Design the rear half of a toy drone's camera housing, which the user tilts by hand from level to 45° lens-down. Measure from the tilt axis, which lies in the seam: the front half meets it there with a 20 × 14.6 mm outline, its corners rounded to 2.2 mm, and two bosses for 1.4 × 4 mm tapping screws at 7.05 mm either side. Fixed supports start 10.3 mm out on each side, with blind 4.7 mm bores, 6.6 mm deep, on the axis; an O-ring of 3 × 1 mm in each bore gives the friction, about 20 mN·m. The aircraft's front wall, 0.8 mm thick, stands 8.3 mm behind the axis and leans forward 0.18 mm per mm of height. Its window is 11.4 mm wide, from 1.9 mm below the axis to 10 mm above. A flat cable with a 7.8 mm wide end must pass through, and the window's edges must stop the tilt. 200,000 a year.

Three jobs meet here: closing the housing, guiding the cable and stopping the tilt. One spout does the last two. It is 10.8 × 3.8 mm, reaches 12.8 mm behind the axis, and runs in the window. Its underside meets the sill at level and its top meets the lintel at 45°. With 1 mm walls it still passes the 7.8 mm cable end.

The body is 5.8 mm deep and bevelled above and below. Its farthest edge then lies about 7.6 mm from the axis, against 8.2 mm to the wall; a square corner at 9.3 mm would strike as the camera tilts.

Half of each 4.5 mm trunnion is moulded on, with a groove to 3 mm diameter. In the 4.7 mm bore the ring's cord has 0.85 mm of room, a squeeze of 15%. Screw heads sink in 3 mm wells over a 1 mm floor.

I choose ABS with 1.2 mm walls, injection moulded: it shrinks little, so the trunnion halves match at the seam. In the bevels the wall grows from 1 mm to 1.9 mm toward the back; a slight sink there faces the aircraft and takes nothing from the clearance. The mould opens along the spout.

The model, in CadQuery:

```python
"""Camera housing back."""

import math
import cadquery as cq

CAMERA_WALL = 1.2
FINE_DRAFT = 0.6
CLEAR = 1.6
HEAD_ROOM = 3
SCREW_FLOOR = 1  # plastic under a screw's head
CAMERA_W = 20
CAMERA_H = 14.6
CAMERA_BACK = 5.8
CAMERA_CORNER = 2.2
CAMERA_SCREW_X = 7.05
SPOUT, SPOUT_WALL = (10.8, 3.8, 12.8), 1  # passes the flat cable's end, 7.8 wide, and stops the tilt: width, height, reach
TRUNNION_D = 4.5
TRUNNION_END = 14.2
TILT_RING, TILT_GROOVE = (3, 1), (12, 13.3)  # an O-ring on each trunnion, squeezed 15% in the support, keeps the tilt


def slope(degrees):
    return math.tan(math.radians(degrees))


def spout_block(y0, y1, inset=0):
    """The spout's outline at y0, moved in by inset, drawn out to y1 and narrowing by the draft."""
    end = inset + (y1 - y0) * slope(FINE_DRAFT)
    return (
        cq.Workplane("XZ", origin=(0, y0, 0))
        .rect(SPOUT[0] - 2 * inset, SPOUT[1] - 2 * inset)
        .workplane(offset=y0 - y1)
        .rect(SPOUT[0] - 2 * end, SPOUT[1] - 2 * end)
        .loft(ruled=True)
    )


def screw_posts(d, y0, y1):
    """A boss or a core pin at each screw, d across at y0 and widening toward y1."""
    high = y1 - y0
    post = cq.Solid.makeCone(
        d / 2, d / 2 + high * slope(FINE_DRAFT), high, cq.Vector(CAMERA_SCREW_X, y0, 0), cq.Vector(0, 1, 0)
    )
    return cq.Workplane(obj=post).mirror("YZ", union=True)


def half_trunnions(side):
    """Each half of the housing has half of both trunnions, grooved for an O-ring; side is -1 ahead and 1 behind."""
    r, floor, root, (a, b) = TRUNNION_D / 2, TILT_RING[0] / 2, CAMERA_W / 2 - CAMERA_WALL / 2, TILT_GROOVE
    half = cq.Workplane("XY").box(2 * (TRUNNION_END + 1), TRUNNION_D, 2 * TRUNNION_D).translate((0, side * TRUNNION_D / 2, 0))
    return (
        cq.Workplane("XY")
        .polyline([(root, 0), (root, r), (a, r), (a, floor), (b, floor), (b, r - 0.35), (TRUNNION_END, r - 0.6), (TRUNNION_END, 0)])
        .close()
        .revolve(360, (0, 0, 0), (1, 0, 0))
        .intersect(half)
        .mirror("YZ", union=True)
    )


def camera_back_body(inset=0):
    """Bevelled above and below, so that it clears the hull as it tilts."""
    levels = ((inset, 0, 0), (-2.4, 0.05, 0.05), (inset - CAMERA_BACK, 0.15, 2.6))
    sections = []
    for y, x, z in levels:
        wall = inset * (1 + 0.2 * z / 2.6)
        section = (
            cq.Sketch()
            .rect(CAMERA_W - 2 * (x + wall), CAMERA_H - 2 * (z + wall))
            .vertices()
            .fillet(CAMERA_CORNER - wall)
        )
        sections.append(section.moved(cq.Location(cq.Vector(0, 0, y))))
    return cq.Workplane("XZ").placeSketch(*sections).loft(ruled=True)


clearance = (
    cq.Workplane("XZ", origin=(0, -0.1, 0))
    .pushPoints([(-CAMERA_SCREW_X, 0), (CAMERA_SCREW_X, 0)])
    .circle(CLEAR / 2)
    .extrude(-2.1)
)

result = (
    camera_back_body()
    .union(spout_block(CAMERA_BACK - 0.4, SPOUT[2]))
    .cut(camera_back_body(CAMERA_WALL))
    .cut(spout_block(3, SPOUT[2] + 0.1, SPOUT_WALL))
    .union(screw_posts(HEAD_ROOM + 2 * SPOUT_WALL, 0, CAMERA_BACK - 0.4))  # screw wells
    .cut(screw_posts(HEAD_ROOM, SCREW_FLOOR, CAMERA_BACK + 0.1))
    .cut(clearance)
    .union(half_trunnions(1))
)
```
